Both ends of a walker's three telescopic posts pivot in forks, and in use the pivots are clamped so that the frame is rigid. The part wanted is the end piece that joins post to fork.

All sizes run from the pivot's centre, along the post. The fork's slot is 16 mm wide; its floor lies 13 mm behind the pivot and its cheeks reach 11 mm ahead. An M8 bolt passes through and squeezes the cheeks with 20 kN. The post leans 8 to 12 degrees in the slot's plane.

The post's tube begins at 25 mm, with a bore of 25 and an outside of 28 mm. A 4 mm cross pin at 37 mm secures it, and in the lower pieces that pin also holds a gas spring's eyelet, 9 mm across and 5 mm wide. At the bottom of its travel the post's inner rod, 19.9 mm outside with a bore of 13, lands on the lower piece's end, which must lie at 49 mm.

The joint must resist 61 N m about the bolt without slipping, and 1.1 kN along the post. Thirty a year, used indoors.

The narrow neck between fork and tube settles the material. At 15.5 mm across, 61 N m gives 61,000 / 366 = 167 MPa: easy for quenched and tempered 42CrMo4, tight for aluminium under repeated load. It is turned from bar, then the flats are milled.

The head is a 28 mm ball with flats 15.94 mm apart, so the cheeks close only 0.06 mm before they grip. Both faces are sunk to 14 mm round the bolt, which pushes the contact out to a ring of 7 to 11.5 mm radius. With friction of 0.2, two faces hold 2 × 20,000 × 0.2 × 9.4 mm = 75 N m. That friction needs a test.

The ball is cut off at 11 mm, so at 12 degrees of lean it still clears the slot's floor by about 0.4 mm.

A shoulder takes the tube's thrust. The 24.7 mm plug leaves a gap for adhesive, and its 18 mm hollow gives the gas spring's eyelet room and still leaves a rim for the rod to land on.

The model, in OpenSCAD:

```openscad
// Eye.

$fn = 96;
eps = 0.01;

FORK_SLOT = 16;
PIVOT_BORE = 8.1;
TUBE_D = 28;
TUBE_WALL = 1.5;
PLUG_D = TUBE_D - 2 * TUBE_WALL - 0.3;  // bonded into the raw bore
EYE_D = 28;
EYE_END = 11;
EYE_NECK_D = 15.5;
EYE_BLEND = 4;
EYE_FLAT_Z = 16;
EYE_COLLAR_Z = 23;
TUBE_Z = 25;
EYE_L = 49;
EYE_T = FORK_SLOT - 0.06;
EYE_SINK_D = 14;  // sunk, so that the cheeks grip the outer band of each flat
EYE_PIN_D = 4;
EYE_PIN_Z = 37;
EYE_HOLLOW_D = 18;
EYE_FLOOR_Z = 27;
EYE_CHAMFER = 1;

// points of an arc from angle a to angle b, without the first one
function arc(centre, r, a, b) =
    let (n = ceil($fn * abs(b - a) / 360))
    [for (i = [1:n]) let (t = a + (b - a) * i / n) centre + r * [cos(t), sin(t)]];

module eye_section() {
    ball = EYE_D / 2;
    neck = EYE_NECK_D / 2;
    hollow = EYE_HOLLOW_D / 2;
    end = sqrt(pow(ball, 2) - pow(EYE_END, 2));

    // the blend between ball and neck touches both
    blend_x = neck + EYE_BLEND;
    blend_z = sqrt(pow(ball + EYE_BLEND, 2) - pow(blend_x, 2));
    blend_a = atan2(blend_z, blend_x);

    polygon(concat(
        [[0, -EYE_END], [end, -EYE_END]],
        arc([0, 0], ball, -atan2(EYE_END, end), blend_a),
        arc([blend_x, blend_z], EYE_BLEND, 180 + blend_a, 180),
        [[neck, EYE_COLLAR_Z - EYE_BLEND]],
        arc([blend_x, EYE_COLLAR_Z - EYE_BLEND], EYE_BLEND, 180, 90),
        [
            [TUBE_D / 2 - EYE_CHAMFER, EYE_COLLAR_Z],
            [TUBE_D / 2, EYE_COLLAR_Z + EYE_CHAMFER],
            [TUBE_D / 2, TUBE_Z],
            [PLUG_D / 2, TUBE_Z],
            [PLUG_D / 2, EYE_L - EYE_CHAMFER],
            [PLUG_D / 2 - EYE_CHAMFER, EYE_L],
            [hollow, EYE_L],
            [hollow, EYE_FLOOR_Z],
            [0, EYE_FLOOR_Z]
        ]
    ));
}

module flats() {
    for (side = [0, 1])
        mirror([side, 0, 0])
            translate([EYE_T / 2, -EYE_D, -EYE_D])
                cube([EYE_D, 2 * EYE_D, EYE_D + EYE_FLAT_Z]);
}

module pivot_hole() {
    rotate([0, 90, 0])
        cylinder(d = PIVOT_BORE, h = EYE_T + 2 * eps, center = true);

    // 90 degree countersinks
    for (side = [-1, 1])
        rotate([0, side * 90, 0])
            translate([0, 0, EYE_T / 2 - EYE_SINK_D / 2])
                cylinder(r1 = 0, r2 = EYE_SINK_D / 2 + eps, h = EYE_SINK_D / 2 + eps);
}

module pin_hole() {
    translate([0, 0, EYE_PIN_Z])
        rotate([0, 90, 0])
            cylinder(d = EYE_PIN_D - 0.02, h = TUBE_D, center = true);
}

module eye() {
    difference() {
        rotate_extrude() eye_section();
        flats();
        pivot_hole();
        pin_hole();
    }
}

eye();
```
